- Holds one side of a sweeping robot's moulded front shell to the 4 mm steel chassis plate.
- Datum: on the plate, under the rear faces of two shell bosses. The bosses are 7 mm across, take 3.5 mm thread-forming screws from behind, and have their axes 19 and 67 mm above the plate.
- The shell goes on and comes off forward.
- Room: 7.5 mm to each side of the bosses' axes; 35 mm of free plate behind them.
- Load: the robot pushes its shell against a low shelf, level with the upper bosses, with its motors' full 185 N, should the tyres grip. Each bracket takes 92 N backward at the upper boss.
- The plate may be tapped. Dry, indoors; 3,000 a year.

The bosses face backward and the shell leaves forward, so the bracket is an angle that stands behind them, with its foot running to the rear. All its screws can then be reached from behind or above.

It is laser cut from S235 and folded once, 14 mm wide to stay inside the 15 mm. The upright is 74 mm high and has a 4.5 mm hole for each boss, wide enough to let a moulded shell settle. The foot is 34 mm long, with two holes in line, 18 and 27 mm back, for M4 screws.

Thickness follows from the push. 92 N, some 65 mm above the middle of the foot, bends it at its first hole, where 9.5 mm of width is left. If that section takes it all, 5 mm steel sees about 150 MPa. At 4 mm it would be about 235 MPa, the yield strength.

The part in build123d (millimetres):

```python
"""Shell bracket. Its origin lies on the chassis plate, under the faces of the front shell's bosses."""

import math
from build123d import *

SHELL_BOSS_Y = -75
SHELL_BOSS_Z = (120, 168)
CLEAR = {3: 3.4, 4: 4.5, 5: 5.5, 8: 9}  # clearance holes; a tapped hole is drawn at its thread's size
CHASSIS_T = 4
CHASSIS_Z = 97
CHASSIS_TOP = CHASSIS_Z + CHASSIS_T
BRACKET_W, BRACKET_T, BRACKET_SCREWS_Y = 14, 5, (-57, -48)
UP = (0, 0, 1)
BACK = (0, 1, 0)


def tan(degrees):
    return math.tan(math.radians(degrees))


def along(x):
    """The upright plane at x, drawn in y and z; it extrudes to the left."""
    return Plane.YZ.offset(x)


def outline(points):
    """A closed outline; a third number at a corner is its radius."""
    with BuildSketch(mode=Mode.PRIVATE) as shape:
        add(Face(Wire.make_polygon([p[:2] for p in points])))
        for x, y, radius in (p for p in points if len(p) > 2):
            fillet(shape.vertices().sort_by_distance((x, y, 0))[0], radius)
    face = shape.face()
    return face if face.normal_at().Z > 0 else -face


def peg(point, way, d, length, draft=0):
    """A round boss or hole from a point along a way; with draft it widens as it goes."""
    plane = Plane(point, z_dir=way)
    return Solid.make_cone(d / 2, d / 2 + length * tan(draft), length, plane) if draft else Solid.make_cylinder(d / 2, length, plane)


def strip(points, t):
    """The section of a sheet whose middle follows the points, bent to an inside radius of one thickness."""
    line = [Vector(*p) for p in points]
    ways = [(b - a).normalized() for a, b in zip(line, line[1:])]
    edges = {1: [], -1: []}
    for point, before, after in zip(line, [ways[0], *ways], [*ways, ways[-1]]):
        mitre = Vector(0, 0, 1).cross(before + after) * (t / 2 / (1 + before.dot(after)))
        turn = before.cross(after).Z
        for side, edge in edges.items():
            corner = point + mitre * side
            edge.append((corner.X, corner.Y, t if turn * side > 0 else 2 * t) if abs(turn) > 1e-6 else (corner.X, corner.Y))
    return outline(edges[1] + edges[-1][::-1])


heights, holes = [z - CHASSIS_TOP for z in SHELL_BOSS_Z], [y - SHELL_BOSS_Y for y in BRACKET_SCREWS_Y]
with BuildPart() as bracket:
    extrude(along(0) * strip([(holes[1] + 7, BRACKET_T / 2), (BRACKET_T / 2, BRACKET_T / 2), (BRACKET_T / 2, heights[1] + 7)], BRACKET_T), amount=BRACKET_W / 2, both=True)
    for z in heights:
        add(peg((0, 0, z), BACK, CLEAR[4], BRACKET_T), mode=Mode.SUBTRACT)
    for y in holes:
        add(peg((0, y, 0), UP, CLEAR[4], BRACKET_T), mode=Mode.SUBTRACT)

result = bracket.part
```
